- Job: lever and gripping blade of one jaw of a hand-worked grabber, in the lower of two 2 mm layers.
- Datum: jaw pivot at (0, 0); x runs along the mid line of the meshed teeth, y toward the blade's back. The driving pivot is at (-12.1, -7.0).
- It holds both pins: 2 mm steel, 2.3 mm over the knurl.
- The opposing jaw's teeth stand at x = 13.4 to 45.8, every 5.4 mm, and reach y = 0.5. They are 1 mm deep, 1.7 mm wide at the crest and 3.1 mm at the foot.
- A second layer on top is held by two keys, 1.8 to 2.2 mm thick, pushed through from below. One lies along x at (21.2, 6.4), 6.3 mm over its barbs and 6.5 mm over its shank at the head. The other lies along y at (34.1, 6.4), 4.3 and 4.5 mm. The barbs must pass freely; the shank should grip at the head.
- Fully open, the opposing jaw's heel must land on the lever's edge at (-8.7, -9.4), and a link end of 3.75 mm radius stands at (6.5, 12.4).
- Worst load: 16.6 N at the driving pivot, 4.4 N at the tip.
- Broken by hand from a flat set; 20,000 a year.

The heel's landing point lies 3.75 mm from the line through the two pivots, so the lever is 7.5 mm wide. At the jaw pivot it carries 16.6 × 12.1 = 201 N·mm. That is 11 MPa beside the 2.1 mm hole, which also grips the pin's knurl.

Six teeth stand half a pitch from the opposing ones, with 0.3 mm of play at each flank along the blade. Their corners are rounded to 1 mm.

A sharp shoulder between lever and blade would touch the passing link end. Rounded to 8 mm, it leaves 0.2 mm.

The key slots are 6.4 and 4.4 mm long, which lets the barbs through with 0.05 mm at each end and grips the wider shank by the head. Their 2.2 mm width takes the thickest key.

The link is laser-cut from 2 mm basswood plywood with the grain along the blade. That gives the slots square ends, which a router couldn't. The tabs sit on the blade's back and the lever's end, off the working edges.

CAD program (OpenSCAD, mm):

```openscad
// Left jaw link. Lever and blade with six teeth, in the lower layer. Drawn upside down: the second layer lies on the face at z = 0.

$fn = 192;

SHEET = 2; // basswood plywood, for every wooden piece
SHEET_TOLERANCE = 0.2; // either way
TAB = 0.5; // width of a tab
STUB = 0.1; // what stays of it on the piece
BAR = 7.5; // width of every bar
LEVER = 14; // pivot to pivot, on the jaw links
CRANK = 30; // angle between lever and blade
BACK_RADIUS = 22;
BACK_CENTRE = [26.5, -8.5];
NECK = 9.1; // y of the straight edge between lever and back
SHOULDER_RADIUS = 8;
NAPE_RADIUS = 2; // where the neck meets the back
BACK_TAB_ANGLE = 37; // about the back's centre, near the tip
THROAT = 12; // x at which the lever's inner edge turns toward the teeth
THROAT_ANGLE = 70;
THROAT_RADIUS = 1.5;
LIP_RADIUS = 0.6; // where the throat meets the toothed edge
TIP_RADIUS = 0.8;
TOOTH_PITCH = 5.4;
TOOTH_DEPTH = 1;
TOOTH_CREST = 1.7;
TOOTH_FOOT = 3.1;
TOOTH_RADIUS = 1;
FIRST_TOOTH = 13.4;
GAPS = 6; // between the right jaw's seven teeth; the left jaw has a tooth for each
KEY_LINE = 6.4; // y of both slots
LONG_SLOT = 6;
LONG_SLOT_AT = [21.2, KEY_LINE];
SHORT_SLOT = 4;
SHORT_SLOT_AT = [34.1, KEY_LINE];
SLOT_WIDTH = SHEET + SHEET_TOLERANCE; // takes a key of the thickest sheet
BARB = 0.15; // beyond each end of the upper slot
SLOT_RELIEF = 2 * BARB + 0.1; // the lower layer's slots are so much longer
PIN = 2; // the standard model shaft
PIVOT_HOLE = PIN + 0.1; // in both layers: tight on the knurl, a running fit on the shank

function polar(length, angle, start = [0, 0]) = start + length * [cos(angle), sin(angle)];

function direction(from, to) = atan2(to.y - from.y, to.x - from.x);

function arc(centre, radius, from, to) =
    let (steps = max(1, ceil(abs(to - from) / 360 * $fn)))
    [for (i = [0:steps]) polar(radius, from + (to - from) * i / steps, centre)];

// The arc that rounds a corner between two straight edges.
function rounded(before, corner, after, radius) =
    let (
        heading = direction(before, corner),
        turn = (direction(corner, after) - heading + 540) % 360 - 180,
        side = sign(turn),
        centre = polar(radius / cos(turn / 2), heading + turn / 2 + 90 * side, corner),
        start = heading - 90 * side
    )
    arc(centre, radius, start, start + turn);

// The point at x of the lever's outer edge (side 1) or inner edge (side -1).
function on_lever(x, side) = [x, x * tan(CRANK) + side * BAR / 2 / cos(CRANK)];

LEVER_EYE = polar(-LEVER, CRANK);

// Corners of the gripping edge from throat to tip. It begins and ends in a hollow.
foot = TOOTH_DEPTH / 2;
crest = -TOOTH_DEPTH / 2;
tooth = [[-TOOTH_FOOT / 2, foot], [-TOOTH_CREST / 2, crest], [TOOTH_CREST / 2, crest], [TOOTH_FOOT / 2, foot]];
teeth = [for (k = [0:GAPS - 1]) for (p = tooth) p + [FIRST_TOOTH + (k + 0.5) * TOOTH_PITCH, 0]];

throat = on_lever(THROAT, -1);
lip = [THROAT + (throat.y - foot) / tan(THROAT_ANGLE), foot];
shoulder = [(NECK - on_lever(0, 1).y) / tan(CRANK), NECK];
outer = polar(BAR / 2, CRANK + 90, LEVER_EYE);
inner = polar(BAR / 2, CRANK - 90, LEVER_EYE);

// Centres of the roundings at both ends of the back
tip_y = foot + TIP_RADIUS;
tip_centre = [BACK_CENTRE.x + sqrt(pow(BACK_RADIUS - TIP_RADIUS, 2) - pow(tip_y - BACK_CENTRE.y, 2)), tip_y];
tip_angle = direction(BACK_CENTRE, tip_centre);
nape_y = NECK + NAPE_RADIUS;
nape_centre = [BACK_CENTRE.x - sqrt(pow(BACK_RADIUS + NAPE_RADIUS, 2) - pow(nape_y - BACK_CENTRE.y, 2)), nape_y];
nape_angle = direction(BACK_CENTRE, nape_centre);

lower_edge = concat([inner, throat, lip], teeth, [[tip_centre.x, foot]]);
lower_radii = concat([0, THROAT_RADIUS, LIP_RADIUS], [for (p = teeth) TOOTH_RADIUS]);

module outline() {
    polygon(concat(
        rounded([nape_centre.x, NECK], shoulder, outer, SHOULDER_RADIUS),
        arc(LEVER_EYE, BAR / 2, CRANK + 90, CRANK + 270),
        [for (i = [1:len(lower_edge) - 2])
            each rounded(lower_edge[i - 1], lower_edge[i], lower_edge[i + 1], lower_radii[i])],
        arc(tip_centre, TIP_RADIUS, -90, tip_angle),
        arc(BACK_CENTRE, BACK_RADIUS, tip_angle, nape_angle),
        arc(nape_centre, NAPE_RADIUS, nape_angle + 180, 270)
    ));
}

// A tab on a round edge; its x points away from the piece.
module tab_on(centre, radius, angle) {
    translate(polar(radius, angle, centre))
        rotate(angle)
            square([2 * STUB, TAB], center = true);
}

// The toothed blade with its two key slots; it runs on into the lever.
module jaw_sketch() {
    difference() {
        outline();
        translate(LONG_SLOT_AT)
            square([LONG_SLOT + SLOT_RELIEF, SLOT_WIDTH], center = true);
        translate(SHORT_SLOT_AT)
            square([SLOT_WIDTH, SHORT_SLOT + SLOT_RELIEF], center = true);
        for (eye = [[0, 0], LEVER_EYE])
            translate(eye)
                circle(d = PIVOT_HOLE);
    }
    tab_on(BACK_CENTRE, BACK_RADIUS, BACK_TAB_ANGLE);
    tab_on(LEVER_EYE, BAR / 2, 180 + CRANK);
}

linear_extrude(height = SHEET)
    jaw_sketch();
```
